Please close the underside of a welding arm's base, so that grinding dust stays out of the motor and cables inside. It carries no load.

Measure from the vertical main axis, x forward, and from the floor up. The base has a milled seat facing down, 5 mm above the floor. The seat's outline is a Ø448 circle cut to 304 wide across y, with a tail 232 wide that runs out through the rear face at x −362. M3 threads wait at x −334, y ±108; x −240, y ±107; x −100, y ±144; x 100, y ±144; and x 202, y ±70.

A foam-backed plate is later pressed against the rear face and must seal on this piece's edge too. Nothing may touch the floor, which can be wet. The cover comes off only for repairs. We build 300 bases a year.

With only 5 mm between seat and floor, a flat sheet is the answer: S235, 2.5 mm thick, laser-cut and zinc-plated against the wet. It leaves 2.5 mm of air below.

The outline follows the seat 2 mm inside its edge: a Ø444 circle cut to 300 wide, with a tail of 228. The gap takes the sealant in which the cover is bedded, so no gasket has to be cut to this long shape. The tail ends flush with the rear face at x −362, so the foam there bears on the sheet's edge.

Ten countersunk M3 screws hold it. Their heads lie flush, where cap heads would use up the air gap. The inner corners where the tail meets the round part have a 12 mm radius.

The part in build123d (millimetres):

```python
"""Bottom cover, drawn upside down: z = 0 is the face on the base's seat, 5 mm above the floor, and z runs down to the screws' heads. x is the base's; y is mirrored, which changes nothing in this symmetric part."""

from functools import cache
from math import radians, tan
from typing import NamedTuple
from build123d import *

LEAD = 0.5
Z = Vector(0, 0, 1)
WORLD = Location()


def point(place, x=0, y=0, z=0):
    return (place * Pos(x, y, z)).position


def way(place, direction=Z):
    return point(place, *direction) - place.position


PITCH = {3: 0.5, 4: 0.7, 5: 0.8, 6: 1, 8: 1.25, 10: 1.5, 12: 1.75, 16: 2}
CLEARANCE = {3: 3.4, 4: 4.5, 5: 5.5, 6: 6.6, 8: 9, 10: 11, 12: 13.5, 16: 17.5}
COUNTERBORE = {3: 6.5, 4: 8, 5: 10, 6: 11, 8: 15, 10: 18, 12: 20, 16: 26}


class Cut(NamedTuple):
    """Round features of one size. They start at points and go in against axis.
    kind: drill, tap, ream, sink, flat (flat floor), seat (a fit), face; cored: the hole that is there; island: what stays; fine: a fine thread's pitch."""
    name: str
    kind: str
    points: list
    axis: Vector
    d: float
    depth: float
    through: bool = False
    cored: float = 0
    island: float = 0
    cone: int = 140
    fine: float = 0

    def moved(self, place):
        return self._replace(points=[point(place, *p) for p in self.points], axis=way(place, self.axis))

    @property
    def pitch(self):
        return self.fine or PITCH.get(self.d, 0)

    @property
    def drilled(self):
        return self.depth + (0 if self.through else {"tap": 2 * self.pitch, "ream": 1}.get(self.kind, 0))

    @property
    def pilot(self):
        return round(self.d - {"tap": self.pitch, "ream": 0.2 if self.d <= 13 else 0.5}.get(self.kind, 0) + 0.001, 1)

    @property
    def threads(self):
        return [{"male": False, "d": self.d, "pitch": self.pitch, "from": tuple(p), "to": tuple(p - self.axis * self.depth)} for p in self.points]


class Screws(NamedTuple):
    """Screws whose heads bear at points. grip: what they clamp; sink: the counterbore over the head's seat."""
    name: str
    d: int
    length: int
    points: list
    grip: float
    sink: float = 0
    axis: Vector = Z
    standard: str = "ISO4762"
    through: bool = False

    def moved(self, place):
        return self._replace(points=[point(place, *p) for p in self.points], axis=way(place, self.axis))

    @property
    def places(self):
        return [Plane(p, z_dir=self.axis).location for p in self.points]

    @property
    def holes(self):
        return Cut(self.name + " holes", "drill", self.points, self.axis, CLEARANCE[self.d], self.grip, True)

    @property
    def seats(self):
        if self.standard == "ISO10642":
            return Cut(self.name + " countersinks", "sink", self.points, self.axis, 2.25 * self.d, 1.125 * self.d)
        return Cut(self.name + " seats", "flat", [p + self.axis * self.sink for p in self.points], self.axis, COUNTERBORE[self.d], self.sink)

    @property
    def tapped(self):
        depth = round(self.length - self.grip + 1.5 * PITCH[self.d] + 0.5)
        return Cut(self.name + " threads", "tap", [p - self.axis * self.grip for p in self.points], self.axis, self.d, depth)

    def tapped_through(self, wall):
        return self.tapped._replace(depth=wall, through=True)


def outline(corners, plane=Plane.XY):
    """A face through corners (u, v), or (u, v, radius) where they are rounded."""
    with BuildSketch() as flat:
        Polygon(*[c[:2] for c in corners], align=None)
        for u, v, radius in (c for c in corners if len(c) > 2):
            fillet(flat.vertices().sort_by_distance((u, v, 0))[0], radius)
    return plane * flat.sketch


def both_sides(half):
    """The whole of an outline that is symmetric about v = 0."""
    return half + [(c[0], -c[1], *c[2:]) for c in reversed(half) if c[1]]


def spin(profile, place=WORLD, mode=Mode.ADD):
    """Revolves corners (r, z) about the z of place."""
    return revolve(place * outline(profile, Plane.XZ), Axis(place.position, way(place)), mode=mode)


def cutter(cut):
    r, depth = cut.d / 2, cut.depth
    if cut.kind == "sink":
        profile = [(0, 0), (0, -depth), (r, 0)]
    elif cut.island:
        profile = [(cut.island / 2 - LEAD, 0), (cut.island / 2, -LEAD), (cut.island / 2, -depth), (r, -depth), (r, 0)]
    else:
        mouth = [(r, -LEAD), (r + LEAD, 0)] if cut.kind == "seat" else [(r, 0)]
        floor = [(0, -depth), (r, -depth)]
        if cut.kind in ("drill", "tap", "ream") and not cut.through:
            tip = [(0, -cut.drilled - cut.pilot / 2 / tan(radians(cut.cone / 2))), (cut.pilot / 2, -cut.drilled)]
            floor = tip if cut.kind == "drill" else tip + [(cut.pilot / 2, -depth), (r, -depth)]
        profile = [(0, 0), *floor, *mouth]
    with BuildPart() as tool:
        spin(profile)
    return tool.part


def machine(*cuts):
    for cut in cuts:
        tool = cutter(cut)
        with Locations(*[Plane(p, z_dir=cut.axis).location for p in cut.points]):
            add(tool, mode=Mode.SUBTRACT)


BOX_REAR = -362
BOX_Y = 115
FLOOR_THICK = 2.5
FLOOR_R = 222
FLOOR_Y = 150
FLOOR_POINTS = both_sides([(BOX_REAR + 28, BOX_Y - 7), (-240, BOX_Y - 8), (-100, FLOOR_Y - 6), (100, FLOOR_Y - 6), (202, 70)])
FLOOR_SCREWS = Screws("Bottom cover screw", 3, 10, [Vector(u, v, FLOOR_THICK) for u, v in FLOOR_POINTS], FLOOR_THICK, standard="ISO10642")


def floor_outline(more=0, rear=BOX_REAR):
    """The bottom cover, or its recess."""
    r, y, strip = FLOOR_R + more, FLOOR_Y + more, BOX_Y - 1 + more
    with BuildSketch() as flat:
        Circle(r)
        Rectangle(2 * r + 2, 2 * y, mode=Mode.INTERSECT)
        add(outline(both_sides([(0, strip), (rear, strip, 2 + 4 * more)])))
        fillet([v for v in flat.vertices() if abs(v.X) < r and abs(v.Y) > strip - 1], 12)
    return flat.sketch


@cache
def make_bottom_cover():
    with BuildPart() as p:
        extrude(floor_outline(), FLOOR_THICK, dir=Z)
        machine(FLOOR_SCREWS.holes, FLOOR_SCREWS.seats)
    return p.part


result = make_bottom_cover()
```
